Five pinned joints on a bomb disposal robot, four on its hull actuators and one on the jack that lifts its boom, share one removable pin. Every joint is 54 mm across its outer faces and has 16 mm holes; some are welded forks, which may come out a few tenths wide. The hardest joint has two 12 mm plates, 30 mm apart, with a 28 mm wide jack eye between them that pushes with up to 12 kN at its peak while it swings slowly. The pin goes in from one side by hand, must stay in under vibration, and comes out in the field with simple tools. It lives outdoors without paint, and the yearly need is 200.

Bending decides this pin, not shear. Half the load, 6 kN, acts on a lever of 14 mm from the middle of a plate to the middle of half the eye: 84 N m. On 15.96 mm diameter that is 210 MPa, while shear is 30 MPa. Stainless 420, bought as tempered bar, carries this with a wide margin, resists rust without a coating and needs no heat treatment after turning.

The diameter is 0.04 mm under the hole, so the pin slides in by hand. A 22 mm head, 3 mm thick, stops it on one side. On the other a 12 mm groove takes a DIN 6799 clip, which pushes on from the side and levers off with a screwdriver.

The groove starts 54.6 mm from the head. The extra 0.6 mm lets the clip go on when a welded fork is a little wide. A small chamfer leads the end into the holes.

The part in FreeCAD (millimetres):

```python
"""Clevis pin."""

import FreeCAD as App
import Part
from FreeCAD import Vector

SLIP = 0.04
END_PLAY = 0.6
PIN_D = 16
PIN_GRIP = 54


def turned(*steps):
    """A revolved section, from corners (diameter, z) or (diameter, z, chamfer)."""
    points = []
    for i, (d, z, *size) in enumerate(steps):
        corner = Vector(d / 2, 0, z)
        if size:
            for next_d, next_z, *_ in (steps[i - 1], steps[(i + 1) % len(steps)]):
                along = Vector(next_d / 2, 0, next_z) - corner
                points.append(corner + along * (size[0] / along.Length))
        else:
            points.append(corner)
    section = Part.Face(Part.makePolygon(points + [points[0]]))
    return section.revolve(Vector(0, 0, 0), Vector(0, 0, 1), 360)


def clevis_pin(grip):
    """Headed, with the groove of a DIN 6799 clip 12."""
    d, groove = PIN_D - SLIP, -grip - END_PLAY
    return turned((0, 3), (22, 3, 1), (22, 0), (d, 0), (d, groove), (12, groove), (12, groove - 1.4), (d, groove - 1.4), (d, groove - 3, 0.6), (0, groove - 3))


result = clevis_pin(PIN_GRIP)
Part.show(result)
```
